- 150,000 a year, for the front caster of a 2.1 kg floor-cleaning robot.
- The part holds the roller, swivels freely without lubrication, and helps the nose on to 5 mm door sills.
- Datum: the swivel axis, with z up from the floor and y rearward when the caster trails.
- Well in the chassis: 43 across at its mouth, 42.3 at its flat roof, z 28. The belly is at z 9.
- Steel stem from above: 4 mm, knurled foot, ending at z 21.4. It turns in the chassis and must be fixed to this part.
- Roller: barrel-shaped, 18 across and 23 long, axis at y 7.5, z 9, on a 2 x 30 steel pin.
- A light sensor above the well watches the roller at x 7.7, y 2 to 13, when the caster trails straight.
- Load: up to 4 N upward at the roller. Hair and grit are about.

Acetal slides on the chassis without grease, and one moulding can hold the roller, stem and ramp. The body is a 40 mm disc, which leaves more than 1 mm all round in the well.

A central boss rises to z 28 and takes the thrust on the roof. Its 3.94 mm bore grips the 4 mm stem over about 6 mm. The roller's pocket leaves 1.2 mm above the tread. Its cheeks reach down to z 6.4, so they surround the pin, which is pressed into 1.96 mm holes drawn by two slides.

Ahead of the roller a skid 25 mm wide slopes at 30° and ends 4.8 mm above the floor. A higher edge meets the skid and lifts the nose until the roller can take over. The skid and the disc are cored out to walls of about 1.8 mm. Two openings in the pocket's roof show the tread to the sensor; the second is the mirror image of the first.

CAD program (build123d, mm):

```python
"""Caster fork."""

import functools
import math
from build123d import *

RIB = 1.3
THIN = 1.8  # wall of the smaller mouldings
DRAFT = 1
RIB_DRAFT = 0.6
RIM = 32.5  # above the part's top: cuts that are open upward end here
CASTER_ROOF = 28
FORK_D = 40
FORK_FACE = 11
TRAIL = 7.5
ROLLER = (18, 13, 23)  # diameter in the middle and at the ends, width
SKID = (25, 4.8, 30)  # ramp ahead of the roller, which lifts it on to a sill: width, height of its heel and slope
STEM = dict(d=4, length=15, head=7, head_h=1.4, knurl=6)  # knurled where the fork is pressed on


def plan(*corners):
    """An outline through corners (x, y) or (x, y, radius)."""
    with BuildSketch() as sketch:
        Polygon(*[c[:2] for c in corners], align=None)
        for x, y, *radius in corners:
            if radius and radius[0] > 0:
                fillet(sketch.vertices().sort_by_distance((x, y, 0))[0], radius[0])
    return sketch.sketch


def oblong(x0, x1, y0, y1, radius=0):
    """A rectangle between limits."""
    return plan((x0, y0, radius), (x1, y0, radius), (x1, y1, radius), (x0, y1, radius))


def patch(at, size, radius=0):
    """A rectangle about its middle."""
    return oblong(at[0] - size[0] / 2, at[0] + size[0] / 2, at[1] - size[1] / 2, at[1] + size[1] / 2, radius)


def disc(d):
    with BuildSketch() as sketch:
        Circle(d / 2)
    return sketch.sketch


def drafted(sketch, z0, z1, angle=DRAFT):
    """A sketch extruded from z0 to z1, narrowing on the way by the draft angle."""
    way = (0, 0, 1 if z1 > z0 else -1)
    with BuildPart() as prism:
        extrude(Pos(0, 0, z0) * sketch, abs(z1 - z0), dir=way)
        if angle:
            draft([f for f in prism.faces() if abs(f.normal_at().Z) < 0.5], Plane((0, 0, z0), z_dir=way), angle)
    return prism.part


def rounded(sketch, z0, z1, radius, bevel=False, angle=DRAFT):
    """A drafted extrusion whose far edge is rounded or bevelled."""
    with BuildPart() as prism:
        add(drafted(sketch, z0, z1, angle))
        (chamfer if bevel else fillet)(prism.faces().sort_by(Axis.Z)[-1 if z1 > z0 else 0].edges(), radius)
    return prism.part


def cones(points, d0, d1, z0, z1):
    """An upright cone or cylinder at each point, d0 across at z0 and d1 at z1."""
    shape = Solid.make_cylinder if d0 == d1 else Solid.make_cone
    radii = [d0 / 2] if d0 == d1 else [d0 / 2, d1 / 2]
    return [shape(*radii, abs(z1 - z0), Plane((p[0], p[1], z0), z_dir=(0, 0, z1 - z0))) for p in points]


def taper(z0, z1, angle=RIB_DRAFT):
    return 2 * abs(z1 - z0) * math.tan(math.radians(angle))


def posts(points, d, z0, z1):
    """Drafted bosses that stand on z0 and are d across at their tip, z1."""
    return cones(points, d + taper(z0, z1), d, z0, z1)


def bores(points, d, z0, z1):
    return cones(points, d, d, z0, z1)


def rod(d, start, end):
    way = Vector(end) - Vector(start)
    return Solid.make_cylinder(d / 2, way.length, Plane(start, z_dir=way))


def across(sketch, x0, x1):
    """A side view, drawn in y and z, extruded from x0 to x1."""
    with BuildPart() as prism:
        extrude(Plane.YZ.offset(x0) * sketch, x1 - x0, dir=(1, 0, 0))
    return prism.part


def flipped(solid, about=Plane.YZ):
    return solid.mirror(about)


def twins(*solids):
    """Each solid and its mirror image across the middle."""
    return [*solids, *map(flipped, solids)]


@functools.cache
def make_caster_fork():
    d, _, width = ROLLER
    pocket = lambda w: patch((0, TRAIL + 3), (width + 1.2 + 2 * w, d + 7.4 + 2 * w), 4 + w)
    roof, (skid, heel, slope) = d + 1.2, SKID
    edge = TRAIL - d / 2 - 0.9  # front of the roller's pocket
    toe = edge - 1 - (FORK_FACE + 0.5 - heel) / math.tan(math.radians(slope))
    with BuildPart() as runner:
        add(across(plan((edge + 1, heel), (edge - 1, heel), (toe, FORK_FACE + 0.5), (edge + 1, FORK_FACE + 0.5)), -skid, skid))
        add(drafted(patch((0, 0), (skid, FORK_D)), FORK_FACE + 0.5, 0, 3), mode=Mode.INTERSECT)
    with BuildPart() as fork:
        add(rounded(disc(FORK_D), roof + THIN, FORK_FACE, 1.5))
        add(drafted(disc(FORK_D - 2 * THIN - 0.4) - pocket(THIN), FORK_FACE + THIN, RIM, -DRAFT), mode=Mode.SUBTRACT)
        add(drafted(pocket(3) & disc(FORK_D - 0.6), FORK_FACE + 1.6, d / 2 - 2.6))  # rim that carries the axle
        add([runner.part, *posts([(0, 0)], 8.4, FORK_FACE + 1, CASTER_ROOF)])
        add(twins(across(plan((edge - 2.9, heel + 3.3), (toe + 2.2, FORK_FACE + THIN + 0.1), (edge - 2.8, FORK_FACE + THIN + 0.1)), RIB / 2, skid / 2 - THIN),  # cores out the skid
                  drafted(oblong(4.8, width / 2 - 0.5, TRAIL - 6.5, TRAIL + 6.5, 1), roof - 1, RIM, 0)), mode=Mode.SUBTRACT)  # shows the roller to its sensor
        add([drafted(pocket(0.2), 0, roof, RIB_DRAFT), *bores([(0, 0)], STEM["d"] - 0.06, roof + 1.4, RIM),
             rod(1.96, (-FORK_D, TRAIL, d / 2), (FORK_D, TRAIL, d / 2))], mode=Mode.SUBTRACT)
    return fork.part


result = make_caster_fork()
```
